The user opens a vent valve on a chromatograph's pressure sensor by hand to purge the pump. We need the knob, 150 a year.

It sits on the valve needle's steel stem: 6 mm across, knurled, standing 8 mm out of the sensor body's flat front when the valve is shut. The body is 35 mm across, and the knob mustn't rub on it. The needle has a 1 mm pitch and opens by 2 1/4 turns, moving away from the body.

Closing against 400 bar on the 2 mm seat takes about 0.1 N m; allow twice that. Fingers may be gloved and wet with methanol or acetonitrile. The knob must not come loose on the stem.

The knob needs grip and a firm hold on the knurl. I turn it from acetal, which stands the solvents and yields enough for the knurl to bite.

It is 16 mm across and 10 mm long. At 0.2 N m the fingers push with 0.2 / 0.008 = 25 N at the rim. Sixteen shallow flutes, about 0.45 mm deep, keep wet gloves from slipping. They are milled half from each end.

The bore is 5.9 mm for the 6 mm stem, so it is pressed on, with a wider mouth 0.4 mm deep to start it straight. It is 7 mm deep, and the stem's end meets its bottom. As the stem stands out 8 mm, that keeps a 1 mm gap to the body when the valve is shut.

The front has a recess 10 mm across and 0.4 mm deep, and a 1 mm bevel round its edge.

The part in build123d (millimetres):

```python
"""Vent knob."""

from functools import cache
from build123d import *

RIGHT, LEFT, REAR, FRONT, UP, DOWN = (Vector(v) for v in ((1, 0, 0), (-1, 0, 0), (0, 1, 0), (0, -1, 0), (0, 0, 1), (0, 0, -1)))
LEAD_IN = 0.4
KNOB = (16, 10)
KNOB_FLUTES = 16


def at(point, z=UP, x=None):
    """The place at a point with its z along one direction, and its x along another."""
    return Location(Plane(point, x_dir=x or (REAR if abs(z.X) > 0.9 else RIGHT), z_dir=z))


def turned(*profile, mode=Mode.ADD):
    """Revolves a closed profile of (diameter, z) about z."""
    with BuildSketch(Plane.XZ) as section:
        Polygon(*[(d / 2, z) for d, z in profile], align=None)
    revolve(section.sketch, Axis.Z, mode=mode)


def drill(profile, side, mouths):
    """Holes of a profile of (diameter, depth), which open toward a side."""
    points = [(0, 0, 0), *((d / 2, 0, -depth) for d, depth in profile), (0, 0, -profile[-1][1])]
    tool = Solid.revolve(Face(Wire.make_polygon(list(dict.fromkeys(points)))), 360, Axis.Z)
    with Locations(*[at(mouth, side) for mouth in mouths]):
        add(tool, mode=Mode.SUBTRACT)


def plain(d, depth, start=0):
    return [(d, start), (d, depth)]


def seat(d, depth):
    return [(d + 2 * LEAD_IN, 0), *plain(d, depth, LEAD_IN)]


def flutes(d, count, length):
    """Shallow grooves for the fingers round a knob that stands on z = 0."""
    with PolarLocations(d / 2 + 0.8, count):
        Cylinder(1.25, length, align=(Align.CENTER, Align.CENTER, Align.MIN), mode=Mode.SUBTRACT)


@cache
def make_vent_knob():
    d, length = KNOB
    with BuildPart() as knob:
        turned((0, 0), (d - 1, 0), (d, 0.5), (d, length - 1), (d - 2, length), (0, length))
        flutes(d, KNOB_FLUTES, length)
        drill(plain(d - 6, 0.4), UP, [(0, 0, length)])
        drill(seat(5.9, 7), DOWN, [(0, 0, 0)])
    return knob.part


result = make_vent_knob()
```
